Background: a conveyor's drive roller is a bare steel tube, 60 mm outside and 510 long. It pulls a cloth belt 500 wide that slides over a flat bed, and steel alone would let the belt slip.

Needed is a covering for that tube:
- the belt's underside must run 32 mm from the roller's axis at mid-width, level with the bed;
- the roller turns at up to 90 rpm and passes on 9 N m, with peaks of 11 N m;
- the belt must centre itself, as nothing guides its edges;
- dry hall, eight hours a day;
- 200 a year.

Grip calls for rubber, and NBR is supplied as an extruded sleeve that is cut to 510 mm. The tube's radius is 30 and the belt runs at 32, so the wall is 2 mm.

The pull at the surface is at most 11 / 0.032 = 344 N. Spread over the tube's 96,000 mm², the shear between rubber and steel is only 0.004 MPa. The sleeve's bore is the tube's own 60 mm, so it doesn't grip by itself: it is glued to the tube over its whole length, and a rubber-to-steel adhesive carries far more than that.

To centre the belt, the sleeve is crowned from both ends after cutting. Each end tapers by 0.5 mm in radius over 130 mm, which leaves 250 mm of full diameter in the middle. A belt that drifts is led back toward the larger diameter. The wall is still 1.5 mm at the ends.

CAD program (OpenSCAD, mm):

```openscad
// Lagging.

$fn = 192;

BELT_W = 500;
ROLLER_D = 64;
ROLLER_L = BELT_W + 10;
LAGGING = 2;
// both ends of a roller taper so much a side, over this length, and centre the belt
CROWN = 0.5;
CROWN_L = 130;

wall = LAGGING;

r = ROLLER_D / 2;

// A half section (radius, z), revolved about z.
rotate_extrude()
    polygon([
        [r - wall, 0],
        [r - CROWN, 0],
        [r, CROWN_L],
        [r, ROLLER_L - CROWN_L],
        [r - CROWN, ROLLER_L],
        [r - wall, ROLLER_L]
    ]);
```
